The robot's head nods in a yoke that turns ±22° over a fixed round bowl. We need the left half of the lid that turns with the yoke, covers the bowl and hides the left pivot. 3,000 a year.

Datum: the turning axis, with z = 0 on the pitch axis, x to the right and y backward.

- Bowl rim: 202 across at z = -70. It must not rub.
- Yoke upright: outer face at x = -64.3. M3 threads at y = 0, z = -34 and -17; 4.1 holes at y = ±18, z = -10. The pivot bolt's head stands 5 proud on the pitch axis.
- Neck: 116 wide, with a round end of radius 55 about the pitch axis. It leans 50° up from forward when level and swings from -20° to +40°. Its underside is open for the ball duct and the pitch screw: at +40° its front wall ends at about z = 0 right of the middle and z = 41 left of it, where the 8 mm screw stands behind the gap at x = -36.
- Right half: meets at x = 0 with a lip 2 long, 1.35 under the outer skin.
- Cap over the fixings: 55.5 × 27.5, centred on z = -15. Its pegs are 9 across their ribs, on the M3 axes.

Returned 40 mm balls land here and should stay out from under the neck.

Split at the middle, the lid can be drawn sideways from a two-plate mould, with its ear, screw wells and dowels all along x. It is ABS with 2.5 mm walls, and the dome leans 0.7° for release.

It runs 1.5 mm above the bowl's rim. Two tapered dowels enter the yoke's 4.1 mm holes and set it level. Crosses of ribs round them bear on the upright. Two M3 screws clamp the 2 mm floors of deep wells, and an oval recess 3 mm deep takes the cap.

The opening leaves 1.7 mm beside the neck. Behind the axis it reaches 44 mm, where the round end needs about 40 at deck height. A kerb about 6 mm high stands along the front edge and narrows the slot that opens when the head is raised. At +40° it leaves 34 mm on the right, too low for a ball. On the left about 75 mm stay open, and there a ball gets about halfway in before the pitch screw stops it. That misses the need, and a higher kerb would hit the neck at -20°. The neck's shell must change: its right half has to carry the front wall on past the middle to x = -22, as low as on the right. The left half cannot, as it slides in past the screw. This leaves a gap 26 mm wide round the screw, too narrow for a ball. Try on the first samples that a ball which lands there rolls back out before the head comes down.

At the seam the inner half of the wall is cut back by 2.2 mm to take the other half's lip.

The part in FreeCAD (millimetres):

```python
"""Left deck. Heights count from the robot's base: the pitch axis lies at z = 436."""

import math

import FreeCAD as App
import Part
from FreeCAD import Vector

PITCH_Z = 436
WALL = 2.5
LIP = 2  # overlap at the seam of two half shells
YOKE_T = 3.04
CLEAR_M3 = 3.4
BOWL_R = 101
SEAM_Z = 366
DECK_TOP, DECK_RIM, DECK_EDGE, DECK_GAP = 398, 394, 33, (-54, 44)
DECK_CLEAR = 1.5  # running gap over the bowl's rim
KERB_Z, KERB_HALF, KERB_END = 402, 48, 6  # top, half length and end radius of the kerb in front of the neck
EAR_R, EAR_IN, EAR_OUT, EAR_EDGE = 30, 59.5, 91, 10
EAR_SCREWS = [402, 419]  # heights
DECK_DOWELS, DOWEL_D = [(-18, 426), (18, 426)], 4  # (y, z); they set the deck level on the yoke
CAP_W, CAP_H, CAP_Z, CAP_SINK = 28, 56, 421, 3
WELL_D = 8  # screw wells, at their floor
PIVOT_W = 5
PIVOT_FLANGE = 1
ARM_X = 48
SPACER_L = 10
PIVOT_GAP = 2.3  # room at each side as the head is lowered between its bearings
PIVOT_X = ARM_X + SPACER_L + PIVOT_GAP  # inner face of a bearing
YOKE_X = PIVOT_X + PIVOT_W - PIVOT_FLANGE - YOKE_T
X, Y, Z = Vector(1, 0, 0), Vector(0, 1, 0), Vector(0, 0, 1)
ORIGIN = Vector(0, 0, 0)
OUT = Vector(-1, 0, 0)  # outward on the left side


def tan(degrees):
    return math.tan(math.radians(degrees))


def outline(*corners):
    """A polygon; a third number rounds that corner."""
    points = [Vector(c[0], c[1], 0) for c in corners]
    edges, spans = [], []
    for i, corner in enumerate(corners):
        p = points[i]
        if len(corner) == 3:
            radius = corner[2]
            a = (points[i - 1] - p).normalize()
            b = (points[(i + 1) % len(points)] - p).normalize()
            half = a.getAngle(b) / 2
            reach = radius / math.tan(half)
            start, end = p + a * reach, p + b * reach
            middle = p + (a + b).normalize() * (radius / math.sin(half) - radius)
            edges.append(Part.Arc(start, middle, end).toShape())
            spans.append((start, end))
        else:
            spans.append((p, p))
    for i in range(len(spans)):
        edges.append(Part.LineSegment(spans[i - 1][1], spans[i][0]).toShape())
    return Part.Face(Part.Wire(Part.sortEdges(edges)[0]))


def symmetric(*corners):
    """The outline whose right half is given."""
    return outline(*corners, *[(-c[0], *c[1:]) for c in reversed(corners) if c[0]])


def turned(*corners):
    """A body of revolution about z, from (radius, height) corners."""
    face = outline(*corners)
    face.rotate(ORIGIN, X, 90)
    return face.revolve(ORIGIN, Z, 360)


def peg(at, d, length, draft=1):
    """A pin that points outward, is d across at its start and narrows by its draft."""
    if draft:
        return Part.makeCone(d / 2, d / 2 - length * tan(draft), length, at, OUT)
    return Part.makeCylinder(d / 2, length, at, OUT)


def bar(at, width, height, length, taper):
    """A rectangular bar that points outward from the centre of its start and narrows by its taper."""
    w, h, inset = width / 2, height / 2, length * tan(taper)
    body = Part.makeWedge(-w, 0, -h, -h + inset, -w + inset, w, length, h, h - inset, w - inset)
    body.rotate(ORIGIN, Z, 90)
    body.translate(at)
    return body


def beyond(x):
    """All that lies to the right of x."""
    return Part.makeBox(300, 600, 2400, Vector(x, -300, -1200))


def other_half(skin):
    """What the left half shell loses at the seam: it gets the rebate for the right one's inner lip."""
    return [beyond(0), skin(WALL / 2 - 0.05).common(beyond(-LIP - 0.2))]


def well(at, grow=0.0, length=40):
    """A screw well that opens outward; at is where its floor bears. grow = 2 gives the outside of its wall."""
    return peg(at + OUT * (2 - grow), WELL_D + 1.6 * grow, length, -1)


def pill(start, length, radius, width, edge):
    """A slab with a round top that rises outward with draft, its far edge rounded; it runs down from the start."""
    far, end_radius = -width, radius - width * tan(1)
    top = outline((0, 0), (0, radius), (far, end_radius, edge), (far, 0)).revolve(ORIGIN, X, 180)
    legs = outline((0, -radius), (far, -end_radius, edge), (far, end_radius, edge), (0, radius))
    slab = top.fuse(legs.extrude(Vector(0, 0, -length)))
    slab.translate(start)
    return slab


def deck_skin(depth):
    """The left side of the bowl's turning lid, with its ear."""
    low, radius = SEAM_Z + DECK_CLEAR - depth, BOWL_R - depth
    dome = turned(
        (0, low - 8),
        (radius, low - 8),
        (radius, DECK_RIM - depth, DECK_EDGE - depth),
        (20, DECK_TOP - depth),
        (0, DECK_TOP - depth),
    )
    dome.rotate(Vector(0, 0, SEAM_Z), Y, -0.7)  # each half leans outward for its mould
    dome = dome.cut(Part.makeBox(300, 300, 20, Vector(-150, -150, low - 20)))
    ear = pill(
        Vector(-(EAR_IN - depth), 0, PITCH_Z),
        PITCH_Z - SEAM_Z - 4,
        EAR_R - depth,
        EAR_OUT - EAR_IN,
        EAR_EDGE - depth,
    )
    return dome.fuse(ear)


def deck_opening():
    face = symmetric(
        (0, DECK_GAP[0] - 1),
        (EAR_IN + 0.2, DECK_GAP[0], 10),
        (EAR_IN + 0.2, DECK_GAP[1], 10),
        (0, DECK_GAP[1] + 1),
    )
    face.translate(Vector(0, 0, SEAM_Z))
    return face.extrude(Vector(0, 0, PITCH_Z + EAR_R + 2 - SEAM_Z))


def deck_kerb():
    """It stands along the opening's front edge and helps to keep returned balls from getting under the raised neck."""
    front = DECK_GAP[0] - 1 - WALL
    kerb = bar(Vector(0, front + 1.5 * WALL, KERB_Z - KERB_END), 3 * WALL, 2 * KERB_END, KERB_HALF, 1)
    end_top = [
        e for e in kerb.Edges
        if e.BoundBox.XMax < -KERB_HALF + 0.01 and e.BoundBox.ZMin > KERB_Z - KERB_END
    ]
    return kerb.makeFillet(KERB_END, end_top)


def ear_pocket(grow):
    """The oval recess in an ear and the two screw wells under it."""
    x = -(EAR_OUT - CAP_SINK - grow)
    r = CAP_W / 2 + grow
    low, high = CAP_Z - (CAP_H - CAP_W) / 2, CAP_Z + (CAP_H - CAP_W) / 2
    oval = Part.Wire([
        Part.LineSegment(Vector(x, r, low), Vector(x, r, high)).toShape(),
        Part.Arc(Vector(x, r, high), Vector(x, 0, high + r), Vector(x, -r, high)).toShape(),
        Part.LineSegment(Vector(x, -r, high), Vector(x, -r, low)).toShape(),
        Part.Arc(Vector(x, -r, low), Vector(x, 0, low - r), Vector(x, r, low)).toShape(),
    ])
    recess = Part.Face(oval).extrude(OUT * 10)
    return recess.multiFuse([well(Vector(-(YOKE_X + YOKE_T), 0, z), grow, 28) for z in EAR_SCREWS])


def deck_dowels():
    """Two dowels, each on a cross of ribs that bears on the yoke's upright."""
    parts = []
    for y, z in DECK_DOWELS:
        for width, height in ((8, 1.2), (1.2, 8)):
            parts.append(bar(Vector(-(YOKE_X + YOKE_T), y, z), width, height, EAR_OUT - YOKE_X, -0.6))
        start = -(YOKE_X + 0.4)
        pin = peg(Vector(start, y, z), DOWEL_D - 0.05, EAR_OUT - YOKE_X, -0.55)
        tip = [e for e in pin.Edges if e.BoundBox.XMin > start - 0.01]
        parts.append(pin.makeChamfer(0.5, tip))
    return parts[0].multiFuse(parts[1:])


deck = deck_skin(0).fuse(deck_kerb())
deck = deck.cut(deck_skin(WALL).cut(ear_pocket(2)).cut(deck_dowels()))
for cutter in (deck_opening(), *other_half(deck_skin), ear_pocket(0)):
    deck = deck.cut(cutter)
for z in EAR_SCREWS:
    deck = deck.cut(peg(Vector(-YOKE_X, 0, z), CLEAR_M3, 10, 0))

result = deck.removeSplitter()
Part.show(result)
```
